Where a robot's 17 mm cable trunk enters a junction box, its pull must be taken before the seal in the lid. The lid is 4.76 mm thick. The trunk goes through it squarely, in a notch 24 mm wide that is open to the lid's edge, 31 mm from the trunk's axis. The lid has two M4 threads, 19 mm to either side of the notch's middle line and 25 mm from the trunk's axis toward that edge. The clamp for the trunk needs a flat seat 10.5 mm from the trunk's axis, with two M4 threads 38 mm apart, 24 mm above the lid. Once a year's 150 arms are in the field, the trunk flexes at every elbow movement.

The clamp's seat stands square to the lid, so an angle does the job: 4.76 mm S235, laser cut, bent once with a 5 mm inside radius and painted. The sheet is thick enough to take the clamp's M4 threads itself.

The foot is 23 mm long and 50 mm wide, and lies right across the open notch. It ties the two sides of the lid together where the cut has weakened them, and covers the notch's outer part. Its two 4.5 mm holes are 8.5 mm from the toe, so the screw heads stay 1.2 mm clear of the bend and a key reaches them straight from above. The holes' own edges are only 2.5 mm from the bend, which would pull them oval if they were laser cut in the flat sheet, so they are drilled from below after bending.

The upright is 33 mm high, with its threads at 24 mm. Its outer face looks toward the trunk, at the 10.5 mm that the clamp asks for, so the cable runs straight from clamp to lid.

CAD program (CadQuery, mm):

```python
"""Lid bracket.

The origin is the middle of the foot's toe, on the lid's outer face. x runs toward the trunk, whose axis is at x = 33.5, and z away from the lid.
"""

import cadquery as cq

CLEARANCE = {3: 3.4, 4: 4.5, 5: 5.5, 6: 6.6, 8: 9, 10: 11, 12: 13.5, 16: 18}
PLATE = 4.76
SHEET_CORNER = 3
SADDLE_PITCH = 38
LID_SADDLE_Z = 24
LID_FOOT = 23
LID_FOOT_EDGE = 8.5

screw = 4
radius = 5
width = SADDLE_PITCH + 12
upright = LID_SADDLE_Z + 9
bend = PLATE + radius

# An L, by its outside lengths.
bracket = (
    cq.Workplane("XZ")
    .moveTo(0, 0)
    .lineTo(LID_FOOT - bend, 0)
    .radiusArc((LID_FOOT, bend), -bend)
    .lineTo(LID_FOOT, upright)
    .lineTo(LID_FOOT - PLATE, upright)
    .lineTo(LID_FOOT - PLATE, bend)
    .radiusArc((LID_FOOT - bend, PLATE), radius)
    .lineTo(0, PLATE)
    .close()
    .extrude(width / 2, both=True)
    .edges("(|Z and <X) or (|X and >Z)")
    .fillet(SHEET_CORNER)
)

# its foot bridges the lid's notch
bracket = (
    bracket.copyWorkplane(cq.Workplane("XY", origin=(LID_FOOT_EDGE, 0, PLATE)))
    .rarray(1, SADDLE_PITCH, 1, 2)
    .hole(CLEARANCE[screw], PLATE + 1)
)

# tapped through, at the thread's outside diameter
bracket = (
    bracket.copyWorkplane(cq.Workplane("YZ", origin=(LID_FOOT, 0, LID_SADDLE_Z)))
    .rarray(SADDLE_PITCH, 1, 2, 1)
    .hole(screw, PLATE + 1)
)

result = bracket
```
